Please design the plate that joins the chamber and four needle stages of a benchtop cryogenic probe station; needles are read to 0.02 mm. Datum: centre of its top, x right, y back; radii lie on the diagonals.

Above: chamber, M6 at radius 66, with a 102 mm cold head hanging through; stages, 49 wide, radius 157 to 281, each on M3 at 163, ±18, 3 mm dowels at 196, ±20.5, M4 studs at 267.5, ±17, and beside each 2 mm pinholes, 4 deep, at 196, ±27.

Below: M6 legs at radius 235; M4 posts, 12 thick, at radius 255, ±37, and (±176.5, ±84.5); M4 for wall lugs (±170.7, ±103), cable clips (-147, 88), (-119, 150) and earth (60, 198). Cable grommet at (-129, 0): 12 mm hole, 3 mm panel.

The 2 mm walls start 6 below the top, 186.7 from centre at front and sides, 217.4 behind.

Everything else weighs 20 kg; the station may weigh 30. We build 60 a year.

Needles are read to 0.02 mm, so chamber and stages bolt to one plate, and the holes that place them are cut from the top in one holding.

The plate is 6061, 12 mm thick, routed from 15 mm stock. It weighs 0.15 m² × 0.012 m × 2,700 kg/m³ = 4.9 kg. In steel it would be 14 kg, and with the other 20 kg the station would pass its 30 kg limit.

Four lobes carry the stages out beyond the recessed sides. They are at least 95 mm wide out to radius 260, which also covers the posts at ±37, and narrow to 50 mm at the tip. The lower 6 mm of the edge is set in by 2.8 mm, so the plate drops inside the 2 mm walls and leaves 0.8 mm for their bends and paint.

The leg screws lie under the stages, so they are countersunk. The cold head has 1 mm all round in its 104 mm bore. At the grommet a 24 mm pocket from below leaves a 3 mm web.

The model, in CadQuery:

```python
"""Deck."""

import math
import cadquery as cq

PITCH = {2: 0.4, 2.5: 0.45, 3: 0.5, 4: 0.7, 5: 0.8, 6: 1, 8: 1.25}
CLEAR = {2: 2.4, 2.5: 2.9, 3: 3.4, 4: 4.5, 6: 6.6}
COUNTERBORE = {2: 4.2, 2.5: 4.8, 3: 5.8, 4: 7.5}
COUNTERSINK = 2.24  # head over thread diameter, ISO 10642
DOWEL_TIGHT = 2.98
SHEET = 2
BEND_R = 2
COVE_R = 6
DECK_LIP = 6
DECK_T, DECK_BORE, DECK_SCREW_SUNK = 12, 104, 4
LOBE_TIP, LOBE_ROOT, LOBE_W, TIP_W = 282.5, 216.5, 95, 50
SIDE = (LOBE_ROOT + LOBE_W / 2) / math.sqrt(2)  # centre to a recessed side
REBATE, REBATE_R = SHEET + 0.8, 4.3  # room for the skirt's bends and powder
LOBE_POST, SIDE_POST = (255, 37), (176.5, 84.5)
LUG_HOLE = 14
LUG_Y = 103
MOUNT_R = 235
MOUNT_THREAD = 6
GROMMET_R, GROMMET_HOLE, GROMMET_WEB = 129, 12, 3
CLIP_REACH = 10
LEAD_CLIP_AT = (-157, 88)
LOOP_CLIP_AT = (-119, 140)
BOND_AT = (60, 198)
CHAMBER_BOLT_R = 66
STAGE_R = 253.5
BASE_SCREW, BASE_DOWEL, BASE_GRIP = (-90.5, 18), (-57.5, 20.5), (17, 2.5)
DECK_PINHOLE, DECK_PINHOLE_D = (BASE_DOWEL[0], 27), 2
BASE_DOWEL_IN = 6.5
BASE_STUD = (14, BASE_GRIP[0])
BASE_STUD_THREAD = 4
SIDES = (-1, 1)
LOBES = (-45, 45, 135, 225)


def swung(point, angle):
    x, y = point
    c, s = math.cos(math.radians(angle)), math.sin(math.radians(angle))
    return (x * c - y * s, x * s + y * c)


def circle_of(radius):
    """A point on each lobe's axis."""
    return [swung((radius, 0), angle) for angle in LOBES]


def pairs_of(x, y, angles=LOBES):
    """A pair of points, y to either side of the axis at each angle."""
    return [swung((x, side * y), angle) for angle in angles for side in SIDES]


def stage_pairs(x, y):
    return pairs_of(STAGE_R + x, y)


POSTS = pairs_of(*LOBE_POST) + pairs_of(*SIDE_POST, angles=(0, 180))
MOUNTS = circle_of(MOUNT_R)
LUG_SCREWS = pairs_of(SIDE - SHEET - LUG_HOLE, LUG_Y, angles=(0, 180))
CLIP_SCREWS = [(LEAD_CLIP_AT[0] + CLIP_REACH, LEAD_CLIP_AT[1]),
               (LOOP_CLIP_AT[0], LOOP_CLIP_AT[1] + CLIP_REACH)]
TAPPED = [*LUG_SCREWS, *CLIP_SCREWS, BOND_AT]


def inset(points, distance):
    """The corners of a line that runs distance to the left of the given one."""
    corners = [cq.Vector(*point) for point in points]
    normals = [cq.Vector(0, 0, 1).cross(b - a).normalized()
               for a, b in zip(corners, corners[1:] + corners[:1])]
    before = [normals[-1], *normals[:-1]]
    return [(c + (m + n) * (distance / (1 + m.dot(n)))).toTuple()[:2]
            for c, m, n in zip(corners, before, normals)]


def rounded(points, radii):
    """An outline with a radius at each corner."""
    outline = cq.Sketch().polygon([*points, points[0]])
    for point, radius in zip(points, radii):
        corner = cq.selectors.NearestToPointSelector((*point, 0))
        outline = outline.vertices(corner).fillet(radius).reset()
    return outline


LOBE_SHOULDER = LOBE_TIP - (LOBE_W - TIP_W) / 2
LOBE = [(LOBE_ROOT, -LOBE_W / 2), (LOBE_SHOULDER, -LOBE_W / 2), (LOBE_TIP, -TIP_W / 2),
        (LOBE_TIP, TIP_W / 2), (LOBE_SHOULDER, LOBE_W / 2), (LOBE_ROOT, LOBE_W / 2)]
RIGHT_EDGE = [swung(point, -45) for point in LOBE] + [swung(point, 45) for point in LOBE[:4]]
RIGHT_RADII = [BEND_R] + [BEND_R + SHEET] * 4 + [COVE_R] * 2 + [BEND_R + SHEET] * 3
OUTLINE = RIGHT_EDGE + [(-x, y) for x, y in RIGHT_EDGE[::-1]]
RADII = RIGHT_RADII + RIGHT_RADII[::-1]


def inner_outline():
    return rounded(inset(OUTLINE, REBATE), [max(r, REBATE_R) for r in RADII])


lip = cq.Workplane("XY").placeSketch(rounded(OUTLINE, RADII)).extrude(-DECK_LIP)
body = cq.Workplane("XY").placeSketch(inner_outline()).extrude(-DECK_T)  # drops into the skirt
deck = lip.union(body)

# from the top
deck = (
    deck
    .pushPoints([(0, 0)]).hole(DECK_BORE)  # the cold head hangs through
    .pushPoints(circle_of(CHAMBER_BOLT_R)).hole(CLEAR[6])
    .pushPoints(POSTS).cboreHole(CLEAR[4], COUNTERBORE[4], DECK_SCREW_SUNK)
    .pushPoints(MOUNTS).cskHole(CLEAR[MOUNT_THREAD], COUNTERSINK * MOUNT_THREAD, 90)  # under the stages
    .pushPoints(stage_pairs(*BASE_SCREW)).hole(3)  # M3
    .pushPoints(stage_pairs(*BASE_DOWEL)).hole(DOWEL_TIGHT, BASE_DOWEL_IN)
    .pushPoints(stage_pairs(*BASE_STUD)).hole(BASE_STUD_THREAD)  # M4
    .pushPoints(stage_pairs(*DECK_PINHOLE)).hole(DECK_PINHOLE_D, 2 * DECK_PINHOLE_D)
    .pushPoints([(-GROMMET_R, 0)]).hole(GROMMET_HOLE)
)

# from below: blind threads, drilled three pitches deeper, and the grommet's recess
deck = (
    deck.copyWorkplane(cq.Workplane("XY", origin=(0, 0, -DECK_T)))
    .pushPoints(TAPPED).circle(4 / 2).cutBlind(8)
    .pushPoints(TAPPED).circle((4 - PITCH[4]) / 2).cutBlind(8 + 3 * PITCH[4])
    .pushPoints([(-GROMMET_R, 0)]).circle(GROMMET_HOLE).cutBlind(DECK_T - GROMMET_WEB)
)

result = deck
```
